- Holds three small slot sensors along the side of a linear module, each free to be shifted and clamped anywhere along the travel.
- Datum: x along the module from the main rail's end face, z up from its base, depth outward from the seats.
- Seats on two housings: x -6 to 0 and x 200 to 209.5, from z 6.2 upward. M2.5 threads at x -3 and x 206, z 18.
- Between the housings the main rail's wall lies 0.1 behind the seat plane from z 6.5 upward. Below that it slopes out, to 1.2 in front of the plane at z 5.5.
- Sensor holders clamp with an M3 screw and an ISO 4032 nut (5.5 across flats, 2.4 thick) at z 10.3. The nut must not turn.
- Sensors start at z 14.3, and a flag sweeps x 22 to 174 above that. Keep this space free.
- Load: a few grams per sensor and the pull of an M3 screw.
- Dry indoor use; 3,000 a year.

The nut needs a slot that is wider inside than at its mouth, over the whole length. An extrusion gives that for the price of a saw cut, so this is 6063-T6, 215 long and anodised black.

The slot is 5.8 wide inside, which stops a 5.5 nut from turning, and 4.2 deep. Its mouth is 3.3, enough for the M3 screw. The lips and side walls are 0.9 thick, and the back is 1.5.

The back wall runs up to z 20.5 to reach the fixing screws at z 18. Left at full length it would stand where the sensors and flag go. It is therefore milled away between the ends down to z 14.1, leaving a 12 mm tab at each end with a 2.9 hole. The slot stays open at both ends, so nuts slide in.

The part in CadQuery (millimetres):

```python
"""Sensor rail."""

import cadquery as cq

RAIL_L = 200
PLATE_FLANGE = 6
BRACKET_FLANGE = 9
SENSOR_Z = 6.5
SENSOR_W = 7.6
SENSOR_H = 6.6
SENSOR_WALL = 0.9
SLOT_Z, SENSOR_TOP = SENSOR_Z + SENSOR_W / 2, SENSOR_Z + SENSOR_W
SENSOR_MOUTH, SENSOR_FOOT = 3.3, 1.5  # the slot, 5.8 wide, takes ISO 4032 M3 nuts and keeps them from turning
TAB_L, TAB_TOP, SENSOR_SCREW_Z = 12, 20.5, 18  # the foot is cut back to two tabs to clear flag and sensors
SENSOR_FROM, SENSOR_TO = -PLATE_FLANGE, RAIL_L + BRACKET_FLANGE
SENSOR_SCREWS = (SENSOR_FROM + PLATE_FLANGE / 2, SENSOR_TO - PLATE_FLANGE / 2)
CLEAR = {2: 2.4, 2.5: 2.9, 3: 3.4}


def sensor_section():
    """Drawn outward from the seat (x) and up from the base (y)."""
    lip = SENSOR_H - SENSOR_WALL
    slot_low, slot_high = SENSOR_Z + SENSOR_WALL, SENSOR_TOP - SENSOR_WALL
    mouth_low, mouth_high = SLOT_Z - SENSOR_MOUTH / 2, SLOT_Z + SENSOR_MOUTH / 2
    points = [
        (0, SENSOR_Z),
        (SENSOR_H, SENSOR_Z),
        (SENSOR_H, mouth_low),
        (lip, mouth_low),
        (lip, slot_low),
        (SENSOR_FOOT, slot_low),
        (SENSOR_FOOT, slot_high),
        (lip, slot_high),
        (lip, mouth_high),
        (SENSOR_H, mouth_high),
        (SENSOR_H, SENSOR_TOP),
        (SENSOR_FOOT, SENSOR_TOP),
        (SENSOR_FOOT, TAB_TOP),
        (0, TAB_TOP),
        (0, SENSOR_Z),
    ]
    return cq.Sketch().polygon(points).vertices().fillet(0.4).reset()


rail = (
    cq.Workplane("YZ")
    .workplane(offset=SENSOR_FROM)
    .placeSketch(sensor_section())
    .extrude(SENSOR_TO - SENSOR_FROM)
)
rail = rail.cut(
    cq.Workplane("XY")
    .box(SENSOR_TO - SENSOR_FROM - 2 * TAB_L, SENSOR_H, TAB_TOP, centered=False)
    .translate((SENSOR_FROM + TAB_L, 0, SENSOR_TOP))
)
rail = (
    rail.copyWorkplane(cq.Workplane("XZ"))
    .pushPoints([(x, SENSOR_SCREW_Z) for x in SENSOR_SCREWS])
    .hole(CLEAR[2.5])
)

result = rail
```
